- Feeds three small solenoid valves from one air supply at 6 bar and collects their exhaust.
- Datum: middle of the front top edge; x across, y to the rear, z up.
- Valves: 50 long, coils 12 wide, side by side on top. Each has five 3 mm ports at x -16, -8, 0, 8 and 16: exhaust, outlet, supply, outlet, exhaust. Each brings a moulded bead gasket, which seals against a flat face, and is held by M2.5 screws at x ±21.5, which enter 6 mm.
- Front face: flat against a support plate, held by two M4 screws that enter 8.4 mm.
- Rear: one G1/8 supply fitting and two G1/8 silencers, up to 14 mm across.
- Below: six M5 hose fittings with 4 mm studs, 9.4 mm across; the two at the front are 11 mm square.
- At most 60 x 60 x 35 mm.
- 200 a year.

All three valves share supply and exhaust, so three long galleries do the work. Each is a 5 mm hole drilled 44 deep from the rear, under the valves' ports at x -16, 0 and 16. They stop before the front face and need no plugs. At a pitch of 16 mm the G1/8 fittings clear each other.

Valve rows stand at y 7, 19.5 and 32. The pitch of 12.5 leaves 0.5 mm between coils and at least 2.3 mm between hose fittings. Short 3 mm holes drop from the top into the galleries, 9 mm down.

The outlets at x ±8 run straight through between the galleries, with 4 mm of wall, and end in M5 threads below. No hole is drilled at an angle.

The block is 50 x 48 x 26, milled from 6061. That height puts the M4 threads at z -19, well under the galleries. The top is milled flat for the gaskets.

The model, in CadQuery:

```python
"""Manifold."""

import cadquery as cq

G18 = 9.728  # major diameter of G1/8
PITCH = {2.5: 0.45, 3: 0.5, 4: 0.7, 5: 0.8, 6: 1, 8: 1.25, G18: 0.907, 16: 1.5, 22: 1.5}
TAP_DRILL = {2.5: 2.05, 3: 2.5, 4: 3.3, 5: 4.2, 6: 5, G18: 8.8, 16: 14.5, 22: 20.5}
THREAD_L, PORT_L = {2.5: 7.5, 3: 5, 4: 10.5, 5: 14, G18: 8}, 6.5  # blind threads and M5 ports: the longest stud, the tap's lead and 0.5 or more
RUN_OUT = 2.5  # pitches of drilled hole under a thread
MANIFOLD_W = 50
MANIFOLD_L = 48
MANIFOLD_H = 26
VALVE_ROWS, VALVE_PORT_PITCH, VALVE_PORT_D = (7, 19.5, 32), 8, 3  # y of each valve; pitch and diameter of its ports
VALVE_SCREW_X = 21.5
GALLERY_D, GALLERY_L, GALLERY_DROP = 5, 44, 9
GALLERY_X = [k * VALVE_PORT_PITCH for k in (-2, 0, 2)]  # exhaust, supply, exhaust: G1/8
OUTLETS = [(y, k * VALVE_PORT_PITCH) for y in VALVE_ROWS for k in (-1, 1)]  # (y, x)
VALVE_SCREWS = [(x, y) for y in VALVE_ROWS for x in (-VALVE_SCREW_X, VALVE_SCREW_X)]
MANIFOLD_SCREWS = [(x, -19) for x in (-18, 18)]  # (x, z)


def turned(*profile):
    """A cutter below the origin, from its (radius, z) profile."""
    return cq.Workplane("XZ").polyline(profile).close().revolve(360, (0, 0, 0), (0, 1, 0)).val()


def drilled(d, depth):
    return turned((0, 0), (d / 2, 0), (d / 2, -depth), (0, -depth - 0.3 * d))


def tapped(m, depth):
    drill = TAP_DRILL[m]
    bottom = depth + RUN_OUT * PITCH[m]
    return turned(
        (0, 0),
        (m / 2, 0),
        (m / 2, -depth),
        (drill / 2, -depth),
        (drill / 2, -bottom),
        (0, -bottom - 0.3 * drill),
    )


# The mouths of the holes, each on a workplane that looks out of its face
galleries = cq.Workplane("ZX", origin=(0, MANIFOLD_L, 0)).pushPoints([(-GALLERY_DROP, x) for x in GALLERY_X])
valve_ports = cq.Workplane("XY").pushPoints([(x, y) for x in GALLERY_X for y in VALVE_ROWS])
outlets = cq.Workplane("YX", origin=(0, 0, -MANIFOLD_H)).pushPoints(OUTLETS)
valve_screws = cq.Workplane("XY").pushPoints(VALVE_SCREWS)
manifold_screws = cq.Workplane("XZ").pushPoints(MANIFOLD_SCREWS)

result = (
    cq.Workplane("XY")
    .box(MANIFOLD_W, MANIFOLD_L, MANIFOLD_H, centered=(True, False, False))
    .translate((0, 0, -MANIFOLD_H))
    .cut(galleries.eachpoint(drilled(GALLERY_D, GALLERY_L), True))
    .cut(galleries.eachpoint(tapped(G18, THREAD_L[G18]), True))
    .cut(valve_ports.eachpoint(drilled(VALVE_PORT_D, GALLERY_DROP), True))
    .cut(outlets.circle(VALVE_PORT_D / 2).extrude(-MANIFOLD_H))
    .cut(outlets.eachpoint(tapped(5, PORT_L), True))
    .cut(valve_screws.eachpoint(tapped(2.5, THREAD_L[2.5]), True))
    .cut(manifold_screws.eachpoint(tapped(4, THREAD_L[4]), True))
)
```
